- A bracket at a robot's shoulder that anchors one end of a spring balancer. Datum: the shoulder axis, z upward, x forward.
- It carries a pressed-in 50 mm pin at z = 187. The pin has a head 54 mm across and 3 mm thick, which must lie flush with the bracket's outer face.
- A keeper plate on that face needs an M6 thread 38 mm below the pin.
- It mounts on a machined face with six M12 threads at z = 120, x = ±16, ±48 and ±80, and two 10 mm locating pins at x = ±64, which stand 10 mm out of it.
- A motor below reaches up to z = 104.
- Pull on the pin: from 4 kN upward to 10.7 kN forward and slightly down, or 6 kN backward and up, always square to the pin, 23 mm inboard of the mounting face.
- Screw heads must not stand proud. 150 a year.

The pull runs parallel to the mounting face and close to it, so a flat plate carries it edge-on and no casting is needed. S355 is laser cut to a triangle with a rounded top, then bored and drilled.

The foot is 200 mm wide, for the six screws. It starts at z = 106, 2 mm clear of the motor. The sides run up to a 46 mm radius round the pin and leave at least 22 mm of steel beside the bore; 10.7 kN over both sides is about 10 MPa, and the twist from its 35 mm offset to the plate's middle adds about as much.

Thickness comes from the fastenings. At 25 mm, counterbores 12 mm deep sink the M12 heads and leave 13 mm under them. It also gives the pin a 22 mm grip below the 55 by 3 mm recess for its head.

The two dowel holes are blind, 11 mm deep from the back, so the pins cannot work outward.

CAD program (build123d, mm):

```python
"""Horn: the bracket, drawn lying on its mounting face. Its y is the brief's z, from the shoulder axis; its z runs outward from the mounting face."""

import math
from collections import namedtuple
from build123d import *

STOCK = 3  # on the machined faces of castings
LEAD = 0.5
PITCH = {3: 0.5, 4: 0.7, 6: 1, 8: 1.25, 10: 1.5, 12: 1.75, 16: 2, 20: 2.5, 24: 3}
TAP_DRILL = {3: 2.5, 4: 3.3, 6: 5, 8: 6.8, 10: 8.5, 12: 10.2, 16: 14, 20: 17.5, 24: 21}
CLEAR = {3: 3.4, 4: 4.5, 6: 6.6, 8: 9, 10: 11, 12: 13.5, 16: 17.5, 20: 22}
SINK = {6: 11, 8: 15, 10: 18, 12: 20, 16: 26, 20: 33}
WASHER = {8: (15, 1.6), 10: (20, 2), 12: (24, 2.5)}  # hard washers: outside, thickness
HORN_T, HORN_BOLTS = 25, [(x, 120) for x in (-80, -48, -16, 16, 48, 80)]
HORN_DOWELS = [(x, HORN_BOLTS[0][1]) for x in (-64, 64)]
PIN_SEAT = 50
HORN_Z = 187
X, Y, Z = Vector(1, 0, 0), Vector(0, 1, 0), Vector(0, 0, 1)
CUT = Mode.SUBTRACT
SIDE_VIEW = Plane.XZ  # draws in x and z; its offsets run toward -y


def facing(way, x=0, y=0, z=0):
    """The plane through a point that looks along way."""
    return Plane((x, y, z), x_dir=Y if abs(way.X) > 0.5 else X, z_dir=way)


def spots(plane, points):
    return [Plane(plane.from_local_coords((u, v, 0)), plane.x_dir, plane.z_dir) for u, v in points]


def oblong(u0, u1, v0, v1, r=0):
    return [(u0, v0, r), (u1, v0, r), (u1, v1, r), (u0, v1, r)]


def outline(points):
    """A closed wire through corners (u, v) or (u, v, radius)."""
    ends, edges = [], []
    for k, p in enumerate(points):
        here, r = Vector(p[0], p[1]), p[2] if len(p) > 2 else 0
        a, b = ((Vector(q[0], q[1]) - here).normalized() for q in (points[k - 1], points[(k + 1) % len(points)]))
        half = math.acos(max(-1, min(1, a.dot(b)))) / 2
        ends.append((here + a * (r / math.tan(half)), here + (a + b).normalized() * (r / math.sin(half) - r), here + b * (r / math.tan(half))) if r else (here,))
    for this, after in zip(ends, ends[1:] + ends[:1]):
        edges += [Edge.make_three_point_arc(*this)] if len(this) == 3 else []
        edges.append(Edge.make_line(this[-1], after[0]))
    return Wire(edges)


def prism(plane, shape, start, end, mode=Mode.ADD, edge=0):
    """Extrudes an outline between two offsets of a plane; edge rounds both ends."""
    face = plane.offset(min(start, end)) * Face(shape if isinstance(shape, Wire) else outline(shape))
    solid = extrude(face, abs(end - start), dir=plane.z_dir, mode=Mode.PRIVATE).solid()
    if edge:
        ends = solid.faces().sort_by(Axis(plane.origin, plane.z_dir))
        solid = solid.fillet(edge, [*ends[0].edges(), *ends[-1].edges()])
    add(solid, mode=mode)


def broken(profile):
    """The corners (r, z) of a turned profile whose points are (diameter, z) or (diameter, z, chamfer)."""
    points, out = [Vector(p[0] / 2, p[1]) for p in profile], []
    for k, p in enumerate(profile):
        near = (points[k - 1], points[(k + 1) % len(points)])
        out += [points[k] + (q - points[k]).normalized() * p[2] for q in near] if len(p) > 2 and p[2] else [points[k]]
    return [(p.X, p.Y) for p in out]


def spun(profile):
    return Solid.revolve(SIDE_VIEW * Face(outline(broken(profile))), 360, Axis.Z)


Seat = namedtuple("Seat", "at d high hole lead fit", defaults=(0, 0, False))  # a round face or recess, with the hole in its floor
Spigot = namedtuple("Spigot", "at d high outer lead", defaults=(LEAD,))  # a round boss, and the face round it
Flat = namedtuple("Flat", "at w h high r", defaults=(STOCK + 1, 10))
Track = namedtuple("Track", "at r half high w", defaults=(20,))  # a curved slot about the plane's x: mean radius, half its angle
Holes = namedtuple("Holes", "at d depth size thread sink ream pitch washer", defaults=(0, 0, 0, False, 0, False))


def bored(mouth, d, depth, hole=None, lead=LEAD):
    """A fitting bore; it goes through unless the hole in its floor is given."""
    return Seat(mouth.offset(-depth), d, depth, d if hole is None else hole, lead, True)


def tapped(at, size, depth):
    return Holes(at, TAP_DRILL[size], depth + 3 * PITCH[size], size, depth, pitch=PITCH[size])


def cleared(at, size, depth, sink=0, washer=False):
    return Holes(at, CLEAR[size], depth + 2, size, 0, sink, washer=washer)


def sink_d(holes):
    return WASHER[holes.size][0] + 1 if holes.washer else SINK[holes.size]


def reamed(at, d, depth):
    return Holes(at, d, depth, ream=True)


def cutters(cut):
    """The solids that a machined feature takes away."""
    if isinstance(cut, Flat):
        return [cut.at * Solid.extrude(Face(outline(oblong(-cut.w / 2, cut.w / 2, -cut.h / 2, cut.h / 2, cut.r))), Z * cut.high)]
    if isinstance(cut, Track):
        with BuildPart(mode=Mode.PRIVATE) as slot:
            with BuildSketch():
                SlotArc(Edge.make_circle(cut.r, start_angle=-cut.half, end_angle=cut.half), cut.w)
            extrude(amount=cut.high, dir=Z)
        return [cut.at * slot.solid()]
    if isinstance(cut, Spigot):
        nose = [(cut.d - 2 * cut.lead - 2, cut.high + 1), (cut.d, cut.high - cut.lead)] if cut.lead else [(cut.d, cut.high + 1)]
        return [cut.at * spun([(cut.d, 0), (cut.outer, 0), (cut.outer, cut.high + 1), *nose])]
    if isinstance(cut, Seat):
        mouth = [(cut.d, cut.high - cut.lead), (cut.d + 2 * cut.lead, cut.high)] if cut.lead else [(cut.d, cut.high)]
        return [cut.at * spun([(0, 0), (cut.d, 0), *mouth, (0, cut.high)])]
    wide, deep = (cut.size, cut.thread) if cut.thread else (sink_d(cut), cut.sink) if cut.sink else (cut.d, 0)
    step = [(cut.d, -deep), (wide, -deep)] if deep else []
    drill = spun([(0, -cut.depth - 0.3 * cut.d), (cut.d, -cut.depth), *step, (wide, 1), (0, 1)])
    return [at * drill for at in cut.at]


def machine(cuts):
    for cut in cuts.values():
        add(cutters(cut), mode=CUT)


HORN_SHAPE = [(-100, 106, 4), (100, 106, 4), (100, 128, 10), (0, 268, 46), (-100, 128, 10)]
KEEPER_BOLTS = [(0, HORN_Z + 12), (0, HORN_Z - 38)]
HORN_CUTS = {"head": Seat(facing(Z, 0, HORN_Z, HORN_T - 3), 55, 3, PIN_SEAT), "pin": bored(facing(Z, 0, HORN_Z, HORN_T - 3), PIN_SEAT, HORN_T - 2.5, lead=0),
             "screws": cleared(spots(facing(Z, z=HORN_T), HORN_BOLTS), 12, HORN_T, 12), "keeper": tapped(spots(facing(Z, z=HORN_T), KEEPER_BOLTS[1:]), 6, 12)}
HORN_DOWEL_HOLES = reamed([facing(-Z, x, y) for x, y in HORN_DOWELS], 10, 11)
shape = HORN_SHAPE
thickness = HORN_T
cuts = HORN_CUTS | {"dowels": HORN_DOWEL_HOLES}

with BuildPart() as piece:
    prism(Plane.XY, shape, 0, thickness)
    machine(cuts or {})

result = piece.part
```
